The shin links knee and ankle on a small robot's right leg. Take the knee axis as datum, with x outboard from the ankle's roll axis, y back and z up, all in mm. The ankle's pitch axis is at y −6, z −26.

Both joints offer a pin head, 4.5 across and 1.7 high, on the inboard side and a servo horn outboard. Pin heads end at x −8.5 (knee) and −7.1 (ankle); the horns' outer faces are at x 22.3 and 23.7. Each horn's 10.7 long arm points to the other joint, and the shafts are tapped M2.

The knee bends back by 100°, the ankle moves 45° each way. Both are zeroed by eye with the leg straight: a line on the shin's outer face must then lie along each servo, toward its rear ear. The ankle's servo lies level, the knee's rises 5° to the back. In front, the thigh's servo frame reaches 8.5 below the knee axis. Two flat leads climb from the ankle between the shin's sides, within 12 of the ankle's axis. Either servo can stall at 0.18 N m. Yearly need: 200.

Both horns are outboard, so the outer cheek carries the torque from joint to joint and is the thicker one, at 4 mm. The knee's horn sits 1.4 mm further in than the ankle's, and a pad of that height on the cheek makes up the difference.

The inner cheek is 3.2 mm thick and only has to follow the pins, which it snaps over through ramped grooves. A 13 mm boss brings it in to the ankle's pin.

One bridge joins the cheeks in front. It begins 8.8 mm below the knee axis, just clear of the thigh's frame. Apart from that boss, everything within 12.2 mm of the ankle axis between the cheeks is cut away for the leads. The back stays open for the bending knee.

I choose sintered PA12 for its spring and for the blind grooves, and build the shin on its front so that the bridge and the cheeks' length lie along the layers.

The model, in CadQuery:

```python
"""Right shin, mirrored from the left one: in the result outboard is -x, where the brief counts x outboard."""

import math
import cadquery as cq

BOSS_H = 24
SPLINE_H = 2.6
HORN_R, HORN_TIP_R, HORN_ARM, HORN_T, HORN_WEB, HORN_FIT = 3.3, 1.7, 9, 1.6, 0.5, 0.2
RIB_R, RIB_CRUSH = 0.6, 0.07  # crush ribs in the horn's seat
HORN_TOP = BOSS_H + SPLINE_H + HORN_WEB
IDLE_WALL = 2
PIN_HEAD_D = 4.5
PIN_HEAD_H = 1.7
PIN_BARB, PIN_FIT, CHANNEL_L = 0.75, 0.15, 9
MARK_W, MARK_DEEP, MARK_SPAN = 0.6, 0.4, (3.8, 13)  # the lines that a joint is zeroed by
IDLE_IN, IDLE_OUT = -IDLE_WALL - 0.3, -5.1
DRIVEN_IN = BOSS_H + 0.8
CLEAR_D = 2.3
PITCH_X, KNEE_X = -3.4, -4.8  # the servos' bottoms
SHIN_H = 26
KNEE_BACK = 6
KNEE_TILT = 5
LEAD_SWEEP = 12.2
SHIN_R, SHIN_OUT, SHIN_EDGE, SHIN_PAD_R = 7, 25.4, 1.6, 5
SHIN_FRONT, SHIN_BRIDGE_Z, SHIN_BRIDGE_T = -8.5, (9, 17.2), 4.5
SHIN_CALF = (6.5, 17, 10)  # centre and radius of the bulge behind


def post(d, z0, z1, plane="XY"):
    return cq.Workplane(plane).workplane(offset=z0).circle(d / 2).extrude(z1 - z0)


def wrap(circles, plane="XY", offset=0):
    """The outline that wraps the circles (u, v, radius), which are given anticlockwise."""
    pairs = list(zip(circles, [*circles[1:], circles[0]]))
    normals = [math.atan2(b[1] - a[1], b[0] - a[0]) - math.acos((a[2] - b[2]) / math.dist(a[:2], b[:2])) for a, b in pairs]
    rim = lambda c, t: (c[0] + c[2] * math.cos(t), c[1] + c[2] * math.sin(t))
    outline = cq.Workplane(plane).workplane(offset=offset).moveTo(*rim(circles[0], normals[-1]))
    for (a, b), before, after in zip(pairs, [normals[-1], *normals], normals):
        outline = (
            outline
            .threePointArc(rim(a, before + (after - before) % math.tau / 2), rim(a, after))
            .lineTo(*rim(b, after))
        )
    return outline.close()


def zero_line(pivot, along, out):
    """A line in a driven cheek's face. In the upright stance it lies along the servo and points to the hole in its ear."""
    start, end = MARK_SPAN
    return (
        cq.Workplane(cq.Plane(pivot, along, out))
        .center((start + end) / 2, 0)
        .rect(end - start, MARK_W)
        .extrude(-MARK_DEEP)
    )


def horn_seat():
    """Keys the horn, whose arm points to +x and wedges between four crush ribs. In a fork's cheek it slides in from -x through a flared channel."""
    half, flank = HORN_R + HORN_FIT, math.asin((HORN_R - HORN_TIP_R) / HORN_ARM)
    ribs = [(x + (r + RIB_R - RIB_CRUSH) * math.sin(flank), s * (r + RIB_R - RIB_CRUSH) * math.cos(flank))
            for x, r in ((0, HORN_R), (HORN_ARM, HORN_TIP_R)) for s in (1, -1)]
    horn = wrap([(0, 0, HORN_R + HORN_FIT), (HORN_ARM, 0, HORN_TIP_R + HORN_FIT)], offset=BOSS_H).extrude(HORN_TOP - BOSS_H)
    channel = (
        cq.Workplane("XY")
        .workplane(offset=BOSS_H)
        .polyline([(0, -half), (0, half), (-half, half), (-CHANNEL_L, half + 1), (-CHANNEL_L, -half - 1), (-half, -half)])
        .close()
        .extrude(HORN_TOP - BOSS_H)
    )
    crush_ribs = cq.Workplane("XY").workplane(offset=HORN_TOP - HORN_T).pushPoints(ribs).circle(RIB_R).extrude(HORN_T)
    return horn.union(channel).cut(crush_ribs).union(post(CLEAR_D, HORN_TOP, HORN_TOP + 5))


def pin_seat():
    """A blind socket for the pivot pin's head, reached from -x over a ramp that springs the cheek aside.
    The head can't tip or lift over the barb: the pin is fast in the link, and the screwed horn locates the link. A blade under the cheek lets it go."""
    r, floor = PIN_HEAD_D / 2 + PIN_FIT, -IDLE_WALL - PIN_HEAD_H
    return (
        cq.Workplane("XZ")
        .polyline([(0, -IDLE_WALL), (-CHANNEL_L, -IDLE_WALL), (-CHANNEL_L, floor - PIN_FIT), (-2.5 * r, floor - PIN_FIT),
                   (-1.4 * r, floor + PIN_BARB), (0, floor + PIN_BARB)])
        .close()
        .extrude(r - PIN_FIT / 3, both=True)
        .union(post(2 * r, floor - PIN_FIT, -IDLE_WALL))
    )


def make_left_shin():
    """Two leaf-shaped cheeks and a bridge; the outer cheek is driven at the knee and at the ankle."""
    knee_fork = cq.Plane((KNEE_X, 0, 0), (0, -KNEE_BACK, -SHIN_H), (1, 0, 0))
    ankle_fork = cq.Plane((PITCH_X, -KNEE_BACK, -SHIN_H), (0, KNEE_BACK, SHIN_H), (1, 0, 0))
    r, (low, high) = 1.8, SHIN_BRIDGE_Z
    at_ankle = lambda y, z, radius: (y - KNEE_BACK, z - SHIN_H, radius)
    cheek = [(0, 0, SHIN_R), at_ankle(SHIN_FRONT + r, high, r), at_ankle(SHIN_FRONT + r, low, r), at_ankle(0, 0, SHIN_R), at_ankle(*SHIN_CALF)]
    inner, outer = KNEE_X + IDLE_IN, PITCH_X + DRIVEN_IN

    idle_cheek = wrap(cheek, "YZ", inner).extrude(IDLE_OUT - IDLE_IN - 0.4).faces("<X").edges().fillet(SHIN_EDGE)
    driven_cheek = wrap(cheek, "YZ", outer).extrude(SHIN_OUT - outer).faces(">X").edges().fillet(SHIN_EDGE)
    bridge = (
        cq.Workplane("XY")
        .box(outer - inner, SHIN_BRIDGE_T, high - low, centered=False)
        .translate((inner, SHIN_FRONT - KNEE_BACK, low - SHIN_H))
    )
    pad = wrap([(0, 0, SHIN_PAD_R), (HORN_ARM, 0, HORN_TIP_R + 1.5)], knee_fork, DRIVEN_IN).extrude(PITCH_X - KNEE_X)
    horn, pin = horn_seat().val(), pin_seat().val()

    return (
        bridge.union(idle_cheek).union(driven_cheek)
        # ankle
        .cut(post(2 * LEAD_SWEEP, inner - PITCH_X, DRIVEN_IN, ankle_fork))
        .union(post(2 * SHIN_R - 1, inner - PITCH_X, IDLE_IN, ankle_fork))
        .cut(cq.Workplane(obj=horn.moved(cq.Location(ankle_fork))))
        .cut(cq.Workplane(obj=pin.moved(cq.Location(ankle_fork))))
        .cut(zero_line((SHIN_OUT, 0, 0), (0, 1, math.tan(math.radians(KNEE_TILT))), (1, 0, 0)))
        .cut(zero_line((SHIN_OUT, -KNEE_BACK, -SHIN_H), (0, 1, 0), (1, 0, 0)))
        # knee
        .union(pad)
        .cut(cq.Workplane(obj=horn.moved(cq.Location(knee_fork))))
        .cut(cq.Workplane(obj=pin.moved(cq.Location(knee_fork))))
    )


result = make_left_shin().mirror("YZ")
```
